Two servo motors in a robot's forked forearm drive toothed belts. Each hangs from a plate that must let its belt be fitted and tensioned. Datum: the motor's axis in its working place, at the casting's seat; x points along the belt.

- The seat is a milled recess in aluminium, from x = −76.5 to 84.5 mm and 86 mm high, with corners of 11 mm radius. An opening for the motor takes its middle, from x = −46 to 54.
- Motor: 80 mm square flange, 70 mm spigot 3 mm long, four 6.6 mm holes on a 90 mm circle. It hangs inward, with its flange at the seat's level.
- The pulley's rim starts 8 mm above the seat. The belt starts at 10.5 mm, in two runs 25 mm either side of a line that falls 11° to 13° toward +x.
- The motor must move 10 mm toward +x to slip the belt on, and 2 mm back to tension it.
- Belt pull: 400 N.
- 800 a year.

A flat plate that slides does both jobs. I laser-cut it from 6 mm S235, which stays 2 mm below the pulley's rim and gives the motor's M6 screws one diameter of thread. It is zinc plated.

The plate is 148 x 84 mm, so it can travel 12 mm in the recess and bears on the lands at both ends of the opening. A 70.4 mm bore centres the motor.

Four slots for M5 screws allow 10 mm one way and 2 mm the other. The screw heads stand higher than the belt's edge, so at the belt's end one slot lies between the two runs and the other above them. Clamped with about 7 kN each, the screws hold 4 × 7,000 × 0.1 = 2,800 N by friction, against 400 N of belt pull.

An M8 thread at the rear, with a 6.8 mm core, serves the hook of a spring balance, which sets the tension before the screws are tightened. A plain 8 mm hole wouldn't do: it lies over the casting's rear land, so a hook finds only 6 mm of depth and can't reach under the plate. An M8 x 25 screw, turned in no deeper than the plate's 6 mm, holds the hook under its head, and comes out afterwards. Its head stands 25 mm above the seat, so the balance pulls over the casting's rim, which is 16 mm high.

The model, in CadQuery:

```python
"""Motor plate."""

import cadquery as cq

MOTOR_SPIGOT = 70
MOTOR_BOLT, MOTOR_BOLT_CIRCLE = 6, 90
MOTOR_PLATE = (148, 84, 6)
BELT_SLACK = 10
BELT_TAKE_UP = 2
PLATE_HOOK, PLATE_HOOK_AT = 8, (-62, 0)  # for the screw that holds a spring balance's hook
MOTOR_PLATE_BOLTS = ((-55, -33), (-55, 33), (64, -14), (64, 33))  # the third stands between the belt's two runs
MOTOR_PLATE_CORNER, MOTOR_PLATE_BORE, MOTOR_PLATE_SLOT, SLIDE_MIDDLE = 10, MOTOR_SPIGOT + 0.4, 6, (BELT_SLACK - BELT_TAKE_UP) / 2

length, width, thickness = MOTOR_PLATE
plate = (
    cq.Workplane("XY")
    .box(length, width, thickness, centered=(True, True, False))
    .edges("|Z")
    .fillet(MOTOR_PLATE_CORNER)
    .faces(">Z")
    .workplane(origin=(0, 0, thickness))
    .hole(MOTOR_PLATE_BORE)
    .pushPoints([(x - SLIDE_MIDDLE, y) for x, y in MOTOR_PLATE_BOLTS])
    .slot2D(BELT_SLACK + BELT_TAKE_UP + MOTOR_PLATE_SLOT, MOTOR_PLATE_SLOT)
    .cutThruAll()
    # like all threads, drawn at its full diameter
    .polarArray(MOTOR_BOLT_CIRCLE / 2, 45, 360, 4)
    .hole(MOTOR_BOLT)
    .pushPoints([PLATE_HOOK_AT])
    .hole(PLATE_HOOK)
)

result = plate
```
